Design the block that joins a cantilevered arm to its guide in a sampling robot; 150 a year, in a dry housing.

Datum: x and z from the arm's axis, y rearward from the front panel.

- Guide: a 20 mm rod along x at y = 31, z = -38, with two ball bushes 32 mm across and 42 long.
- Arm: its 50 x 30 root lies on the plane y = 12. M4 screws enter it from behind at (x, z) = (±14.5, 3), (-16, -8) and (18, -8). Two 2.5 mm dowels at (±19, 9).
- Through the arm's middle pass a belt 6 mm wide, between z = -4 and 10, a 1.2 mm switch lead below it at z = -8.6, and a 6 mm cable sleeve at (10.5, -9).
- A steel tail bolts on at the rear. Its flange, from x = 22 to 53, has M4 nuts at (x, z) = (46, ±10), (32, -13) and (32, 25), and its plate runs rearward at x = 16 to 19. It rests on a second rod at y = 205.
- Earth: a strap comes forward through the block at (57, 0), right of the tail's flange, to an M4 post on the front at (33, 0).
- Drive belt: toothed clamp 20 long at x = 31, z = -49.5, on a face at y = 53, with M2 screws 4.4 mm above and below.
- Home flag: a 2 mm pin on the left side at y = 16, z = 15.
- Load: 43 N upward at x = 43, y = -297.
- Room: x from -22 to 66, z from -64 to 36, y from 10.

The load acts 328 mm ahead of the rod, so the second rod answers with 43 x 328/174 = 81 N and this block's bushes carry 124 N together. One piece must hold bushes, arm and tail square to each other. I mill it from 6061-T6.

The block is 84 mm long, exactly two bushes end to end in one bore. The bore is 32.03 mm, because the bushes are bonded in; pressing would take away their running play. About 3 mm of wall remains in front, behind and above.

A pocket from the rear leaves a 7 mm web behind the arm and gives a key access to its four screws. The tail's plate later stands behind the two on the right, so the arm must be screwed on before the tail. The web is slotted for the belt. One dowel hole locates the arm, and the other is a slot that only sets its angle, so the holes' spacing is not critical.

The right side stays solid for four long M4 screws to the tail, with an earthing thread between them. A 3 mm pad at the bottom meets the drive belt.

The part in build123d (millimetres):

```python
"""X carriage."""

from build123d import *

PITCH = {2: 0.4, 2.5: 0.45, 3: 0.5, 4: 0.7, 5: 0.8, 6: 1, 8: 0.75}  # M8 is a fine thread
CLEAR = {2: 2.4, 2.5: 2.9, 3: 3.4, 4: 4.5, 5: 5.5, 6: 6.6}
COUNTERBORE = {2: 4.3, 3: 6, 4: 8}
LEAD_IN = 0.5
BOND_GAP = 0.03
STEEL_T = 2
SLIP = 0.02
UNDERSIDE = 49
FLAG_HOLE = 2.05
FLAG_SEAT = 5.5
CLAMP_SIZE, CLAMP_SCREW, IDLER_W = (20, 12.6, 3), 4.4, 9
X_RODS_Y = (31, 205)
X_ROD_Z = 143
BALL_BUSH_D = 32
SHELF_Z = 117
X_PAD_Y = 53
IDLER_POST = 12
X_BELT_Z = SHELF_Z - STEEL_T + IDLER_POST + IDLER_W / 2
ARM_Z = 230
ARM_LEVEL = ARM_Z - UNDERSIDE
CARRIAGE_X, CARRIAGE_Y, CARRIAGE_Z, CARRIAGE_WEB = (-21, 63), (12, 50), (-58, 33), 7
ROD_LEVEL, POCKET_X, POCKET_Z = X_ROD_Z - ARM_LEVEL, 24, (-19, 14)
X_CLAMP_X, X_FLAG = 31, (16, 15)
Y_LEVEL = 3
Y_ROD_X = 14.5
Y_RODS = [(-Y_ROD_X, Y_LEVEL), (Y_ROD_X, Y_LEVEL)]
ROOT_SCREWS, ROOT_DOWELS, DOWEL_SLOT = [(-16, -8), (18, -8)], [(-19, 9), (19, 9)], 1
BELT_WINDOW = (9, (-10, 11.3))
CABLE_WAY = (10.5, -9)
CABLE_WAY_D = 6
TAIL_SCREWS = [(46, -10), (46, 10), (32, -13), (32, 25)]
EARTH_POST, EARTH_WAY = (33, 0), (57, 0)
X, Y, Z = Vector(1, 0, 0), Vector(0, 1, 0), Vector(0, 0, 1)
DOWN = (Align.CENTER, Align.CENTER, Align.MAX)
CUT = Mode.SUBTRACT
SIDES = (-1, 1)


def on(point, out, x=None):
    """A place on a face, with z along the face's outward normal."""
    return Location(Plane(origin=point, z_dir=out, x_dir=x) if x else Plane(origin=point, z_dir=out))


def span(middle, size):
    return middle - size / 2, middle + size / 2


def block(x, y, z, r=0, along=Z, mode=Mode.ADD):
    """A rectangle extruded between limits, its corners rounded to r about one axis."""
    size, middle = Vector(*(abs(b - a) for a, b in (x, y, z))), Vector(*((a + b) / 2 for a, b in (x, y, z)))
    plane = Plane(origin=middle, z_dir=along, x_dir=Y if along == X else X)
    w, h = abs(size.dot(plane.x_dir)), abs(size.dot(plane.y_dir))
    with BuildSketch(plane) as outline:
        RectangleRounded(w, h, r) if r else Rectangle(w, h)
    extrude(outline.sketch, amount=size.dot(along) / 2, both=True, mode=mode)


def drill(points, out, d, depth, mouth=0):
    """Holes into the face whose normal is out; mouth is the diameter of a 90 degree countersink or lead-in."""
    with Locations(*[on(p, out) for p in points]):
        Cylinder(d / 2, depth, align=DOWN, mode=CUT)
        if mouth:
            Cone(d / 2, mouth / 2, (mouth - d) / 2, align=DOWN, mode=CUT)


def tap(points, out, m, depth, blind=True):
    """Tapped holes at the major diameter; under a blind thread the core hole runs on for two pitches."""
    drill(points, out, m, depth)
    if blind:
        drill(points, out, m - PITCH[m], depth + 2 * PITCH[m])


def slots(points, out, along, length, d, depth):
    with BuildSketch(*[Plane(origin=p, z_dir=out, x_dir=along) for p in points]) as outline:
        SlotCenterToCenter(length, d)
    extrude(outline.sketch, amount=-depth, mode=CUT)


def belt_window(y):
    """The way for the arm's belt and the switch lead, and beside it the hole for the cable sleeve."""
    block(span(0, BELT_WINDOW[0]), y, BELT_WINDOW[1], 3.5, Y, CUT)
    drill([(CABLE_WAY[0], y[1], CABLE_WAY[1])], Y, CABLE_WAY_D, y[1] - y[0])


(left, right), (front, rear) = CARRIAGE_X, CARRIAGE_Y
web, belt = front + CARRIAGE_WEB, X_BELT_Z - ARM_LEVEL
with BuildPart() as part:
    block(CARRIAGE_X, CARRIAGE_Y, CARRIAGE_Z, 4, Y)
    block(span(X_CLAMP_X, CLAMP_SIZE[0]), (rear, X_PAD_Y), span(belt, CLAMP_SIZE[1] + 2), 2, Y)
    block((left - 10, POCKET_X), (web, rear), POCKET_Z, 6, Y, CUT)
    belt_window((front, web))
    drill([(right, X_RODS_Y[0], ROD_LEVEL)], X, BALL_BUSH_D + BOND_GAP, right - left, BALL_BUSH_D + 2 * LEAD_IN)  # seat of both ball bushes
    drill([(left, X_RODS_Y[0], ROD_LEVEL)], -X, BALL_BUSH_D + BOND_GAP, 1, BALL_BUSH_D + 2 * LEAD_IN)
    drill([(x, web, z) for x, z in Y_RODS + ROOT_SCREWS], Y, CLEAR[4], CARRIAGE_WEB)
    locating, clocking = [(x, front, z) for x, z in ROOT_DOWELS]
    drill([locating], -Y, 2.5, CARRIAGE_WEB)
    slots([clocking], -Y, X, DOWEL_SLOT, 2.5 + SLIP, CARRIAGE_WEB)  # the second dowel only clocks the arm
    drill([(x, front, z) for x, z in TAIL_SCREWS + [EARTH_WAY]], -Y, CLEAR[4], rear - front)
    drill([(x, front, z) for x, z in TAIL_SCREWS], -Y, COUNTERBORE[4], 4)
    tap([(EARTH_POST[0], front, EARTH_POST[1])], -Y, 4, 8)
    tap([(X_CLAMP_X, X_PAD_Y, belt + s * CLAMP_SCREW) for s in SIDES], Y, 2, 4.5)
    drill([(left, *X_FLAG)], -X, FLAG_HOLE, FLAG_SEAT)

result = part.part
```
